Every motor we ship, 20,000 a year, needs a plate with its voltages, power, speed and protection class, readable for the motor's whole life. It goes on the flank of a finned aluminium frame. Two 8 mm bosses with M3 threads stand 60 mm apart along the motor's axis, and two thin rails run parallel to that line, 19.2 mm to each side, level with the bosses. Keep within 90 mm along the axis and 55 mm across it, centred between the screws, to stay clear of the cowl and the end shield. The place is hosed down, warm from the motor, and people wipe over it with rags. There is no load beyond that.

Water and warmth rule out paper or bare steel. Half-hard aluminium sheet, 1050-H14, does not rust, takes marking well and matches the frame's metal. A flat shape like this is pierced and blanked in one stroke of the press, then deburred. A blank plate would tell nobody the motor's data, and plain print would wear off under the rags. So 230/400 V, 370 W, 1400 RPM and IP55 are struck into the metal, 0.1 mm deep. They are the same on all 20,000 plates, so a marking punch does it in the press, before the plate is blanked. The characters are 6.6 mm high, with strokes 0.6 mm wide, and stand upright when the plate is on the motor.

The plate is 71 mm along the axis and 47 mm across, which leaves a good field for text: the longest of the four lines takes 42 mm of the 54 mm between the screw heads. It is 0.61 mm thick. That is thin, but the rails carry it on both sides and only about 4 mm overhangs them, so it does not drum or bend when wiped.

Two 3.4 mm holes, 60 mm apart, clear the M3 screws. From each hole to the end of the plate 3.8 mm of metal remains. The corners are rounded to 2.5 mm, so they catch neither rag nor hand.

The part in build123d (millimetres):

```python
"""Rating plate."""

from build123d import *

CLEAR = {3: 3.4, 4: 4.5, 5: 5.5, 6: 6.6, 8: 9}
PLATE_SIZE = (47, 71)
PLATE_SCREWS = [(0, 30), (0, -30)]
PLATE_GAUGE = 0.61
# The motor's data, struck in. Each character's strokes run from point to point, x and y on a grid 2 wide and 4 high
DATA = ["230/400 V", "370 W", "1400 RPM", "IP55"]
GRID, ADVANCE, LINE_PITCH, MARK_WIDTH, MARK_DEPTH = 1.5, 4.8, 10, 0.6, 0.1
STROKES = {
    "0": ["00 20 24 04 00"], "1": ["03 14 10"], "2": ["04 24 22 02 00 20"], "3": ["04 24 20 00", "02 22"],
    "4": ["04 02 22", "24 20"], "5": ["24 04 02 22 20 00"], "7": ["04 24 10"], "/": ["00 24"], " ": [],
    "I": ["14 10"], "M": ["00 04 12 24 20"], "P": ["00 04 24 22 02"], "R": ["00 04 24 22 02", "12 20"],
    "V": ["04 10 24"], "W": ["04 00 12 20 24"]}


def join(*features, mode=Mode.ADD):
    """Adds features, or lists of them, to the piece in hand."""
    add([one for feature in features for one in (feature if isinstance(feature, list) else [feature])], mode=mode)


def cut(*features):
    join(*features, mode=Mode.SUBTRACT)


def marks():
    """The strokes of all characters, which read along the motor's axis."""
    bars = []
    for n, line in enumerate(DATA):
        foot = ((len(DATA) - 1) / 2 - n) * LINE_PITCH - 2 * GRID
        for k, character in enumerate(line):
            left = (k - (len(line) - 1) / 2) * ADVANCE - GRID
            for path in STROKES[character]:
                points = [(left + GRID * int(x), foot + GRID * int(y)) for x, y in path.split()]
                for (x0, y0), (x1, y1) in zip(points, points[1:]):
                    start = Plane((x0, y0, PLATE_GAUGE - MARK_DEPTH), (x1 - x0, y1 - y0, 0), (0, 0, 1)).location
                    bar = Solid.make_box(Vector(x1 - x0, y1 - y0, 0).length + MARK_WIDTH, MARK_WIDTH, 1)
                    bars.append(Rot(0, 0, -90) * start * Pos(-MARK_WIDTH / 2, -MARK_WIDTH / 2, 0) * bar)
    return bars


outline = (*PLATE_SIZE, 2.5)
thickness = PLATE_GAUGE
d = CLEAR[3]
holes = PLATE_SCREWS
window = None

with BuildPart() as part:
    with BuildSketch():
        RectangleRounded(*outline)
        if window:
            cut(window.sketch)
        with Locations(*holes):
            Circle(d / 2, mode=Mode.SUBTRACT)
    extrude(amount=thickness)
    cut(marks())

result = part.part
```
